- Two are needed a year, one under each motor bracket of a 4.5 kg robot with two driven wheels and two casters ahead of them. They catch it when hard acceleration rears it backward.
- Datum: the point on the floor below the wheel axis. The axis is 52.5 mm up.
- The bracket's flat foot is 26 mm above the floor, 48 mm long fore and aft and 10 mm wide. It has two M4 threads, 11 mm deep, 14 mm ahead of and behind the datum.
- The skid must touch the floor before the robot has pitched 10°, yet pass over 5 mm door strips when level.
- Allow 100 N upward at the point of contact, over twice the robot's weight.
- It slides on vinyl floors and must not mark them.

Clearance and catch angle set the side view. A 19 mm high block puts the sole 7 mm above the floor, 2 mm over the strips. With the heel 50 mm behind the axle, the sole's edge touches at about 9°. A heel of 35 mm would wait until 15°.

The toe needs to reach only 27 mm ahead, just past the bracket. A 2 mm bevel round the sole keeps a sharp edge off the floor.

I choose phenolic laminate, which should not streak vinyl as bare aluminium can. It is milled from the sole side, then faced on top. At 25 mm wide, the heel sees 100 N × 24 mm / 1,504 mm³ = 1.6 MPa at the bracket's edge.

The screw heads sit in 8 mm deep counterbores, 4 mm inside the sole, so they stay off the floor as the sole wears. The 11 mm left under each head lets an M4 × 20 screw engage 9 mm of thread.

The model, in CadQuery:

```python
"""Skid. The origin lies below the wheel axis, on the top face, which meets the bracket 26 above the floor. Its sole, which faces +z here, runs 7 above the floor; its heel, toward +x, catches a backward tip at 9 degrees."""

import cadquery as cq

sides = (-1, 1)
clearance = {3: 3.4, 4: 4.5, 8: 9}
skid_width, skid_toe, skid_heel, skid_height, skid_bevel = 25, 27, 50, 19, 2  # the toe lies ahead of the axle, the heel behind it
skid_screw_y, skid_grip, skid_counterbore = 14, 11, 8


skid = (
    cq.Workplane("XY", origin=((skid_heel - skid_toe) / 2, 0, 0))
    .box(skid_heel + skid_toe, skid_width, skid_height, centered=(True, True, False))
    .edges("|Z")
    .fillet(skid_bevel + 1)
    .faces(">Z")
    .chamfer(skid_bevel)
    .faces(">Z")
    .workplane(origin=(0, 0, 0))
    .pushPoints([(s * skid_screw_y, 0) for s in sides])
    .cboreHole(clearance[4], skid_counterbore, skid_height - skid_grip)
)

result = skid
```
